This part must distribute air at up to 0.7 MPa inside a gripper's control box, with x measured from the supply ports' line and y from the box's centre. Five units stand on it at y = −30, −11, 9, 28 and 44 mm, with ports at x = 0 (supply) and −14 and M3 screws at x = −7.5 and 12; at y = −11 and 9 the second port must lead to a further unit with ports at x = −42 and −28 and M3 screws at x = −36, 6 mm either side, and both of these feed a common finger line. The other three second ports each lead to an M5 outlet below, as do three from the supply and three from the finger line, all inside a floor opening from x = −37 to 9 and y = −55 to 53; a G1/8 inlet and relief valve face +y through holes in the box's wall at x = 0 and −28, 16 mm above its floor, a sensor and a vacuum limiter need M5 ports on top of the finger line, and 50 are made a year. Four M4 screws hold the part from below, through the box's floor at (x, y) = (−48, −30), (−48, 44), (15, −20) and (15, 36).

Straight drillings can make every connection, so I mill a 74 × 94 × 24 mm block of 6061 and drill it.

Two galleries run along y at x = 0 and −28, 16 mm above the base. They are 8.8 mm in diameter, the tapping size for G1/8, so one drill serves gallery and thread. They stop 7 mm short of the far face.

The links to the second units cross beneath the finger gallery. They are 4.2 mm holes drilled from the side, 6 mm above the base, with M5 plugs in their mouths; 3.5 mm of metal separates them from the gallery. The ports above are 3.2 mm.

The M5 outlets open straight down under their galleries or vacuum ports, so no hose runs inside the box. The thinnest wall is 1.7 mm, between the supply gallery and the M3 holes beside it. At 0.7 MPa it sees about 0.7 × 4.4 / 1.7 = 1.8 MPa.

CAD program (build123d, mm):

```python
"""Manifold. A supply gallery and a finger gallery run along y; links below them lead from the second ports at y = -11 and 9 to the further units."""

from build123d import *

PITCH = {3: 0.5, 4: 0.7, 5: 0.8, 6: 1, 8: 1.25}
TAP_DRILL = {3: 2.5, 4: 3.3, 5: 4.2, 6: 5, 8: 6.8}
G18 = 9.73
G18_DRILL = 8.8
MANIFOLD_X, MANIFOLD_Y, MANIFOLD_T = (-54, 20), (-40, 54), 24
MANIFOLD_SCREWS = ((-48, -30), (-48, 44), (15, -20), (15, 36))
SUPPLY_X, VACUUM_X, FINGER_AIR_X, LINK_X = 0, -14, -28, -42
GALLERY_Z, GALLERY_L, LINK_Z, PORT_D = 16, 87, 6, 3.2
CUP_ROWS, FINGER_ROWS = (-30, 28, 44), (-11, 9)
SUPPLY_OUTLETS = (CUP_ROWS[0], FINGER_ROWS[0], CUP_ROWS[2])
UNIT_SCREW_X = (-7.5, 12)
BLOCK_SCREW = (-36, 6)
HIGH = (Align.CENTER, Align.CENTER, Align.MAX)
SIDES = (-1, 1)


def facing(at, way):
    """A place whose z points along way."""
    return Plane(at, z_dir=way).location


def tapped(places, d, depth):
    """Blind tapped holes, drilled three pitches deeper; each place's z points out of the metal."""
    with Locations(*places):
        Cylinder(d / 2, depth, align=HIGH, mode=Mode.SUBTRACT)
        Cylinder(TAP_DRILL[d] / 2, depth + 3 * PITCH[d], align=HIGH, mode=Mode.SUBTRACT)


OUTLETS = [(SUPPLY_X, y) for y in SUPPLY_OUTLETS] + [(FINGER_AIR_X, y) for y in CUP_ROWS]
VACUUM_OUTLETS = [(VACUUM_X, y) for y in CUP_ROWS]
GALLERY_PORTS = [(SUPPLY_X, y) for y in CUP_ROWS + FINGER_ROWS] + [(FINGER_AIR_X, y) for y in FINGER_ROWS] + VACUUM_OUTLETS
SENSOR_PORT, LIMITER_PORT = [(FINGER_AIR_X, y) for y in CUP_ROWS[:2]]
LINK_PORTS = [(x, y) for x in (VACUUM_X, LINK_X) for y in FINGER_ROWS]
UNIT_SCREWS = [(x, y) for y in CUP_ROWS + FINGER_ROWS for x in UNIT_SCREW_X] + [(BLOCK_SCREW[0], y + s * BLOCK_SCREW[1]) for y in FINGER_ROWS for s in SIDES]

with BuildPart() as manifold:
    with Locations((MANIFOLD_X[0], MANIFOLD_Y[0])):
        Box(MANIFOLD_X[1] - MANIFOLD_X[0], MANIFOLD_Y[1] - MANIFOLD_Y[0], MANIFOLD_T, align=Align.MIN)
    with Locations(*[facing((x, MANIFOLD_Y[1], GALLERY_Z), (0, 1, 0)) for x in (SUPPLY_X, FINGER_AIR_X)]):
        Hole(G18_DRILL / 2, GALLERY_L)
        Hole(G18 / 2, 7.5)
    with Locations(*[facing((MANIFOLD_X[0], y, LINK_Z), (-1, 0, 0)) for y in FINGER_ROWS]):
        Hole(TAP_DRILL[5] / 2, VACUUM_X - MANIFOLD_X[0] + PORT_D / 2)
        Hole(2.5, 7)
    with Locations(*OUTLETS, *VACUUM_OUTLETS):
        Hole(TAP_DRILL[5] / 2, GALLERY_Z)
        Hole(2.5, 6)
    with Locations((*SENSOR_PORT, MANIFOLD_T), (*LIMITER_PORT, MANIFOLD_T)):
        Hole(TAP_DRILL[5] / 2, MANIFOLD_T - GALLERY_Z)
        Hole(2.5, 6)
    for ports, z in ((GALLERY_PORTS, GALLERY_Z), (LINK_PORTS, LINK_Z)):
        with Locations(*[(x, y, MANIFOLD_T) for x, y in ports]):
            Hole(PORT_D / 2, MANIFOLD_T - z)
    tapped([Pos(x, y, MANIFOLD_T) for x, y in UNIT_SCREWS], 3, 7)
    tapped([facing((x, y, 0), (0, 0, -1)) for x, y in MANIFOLD_SCREWS], 4, 8)

result = manifold.part
```
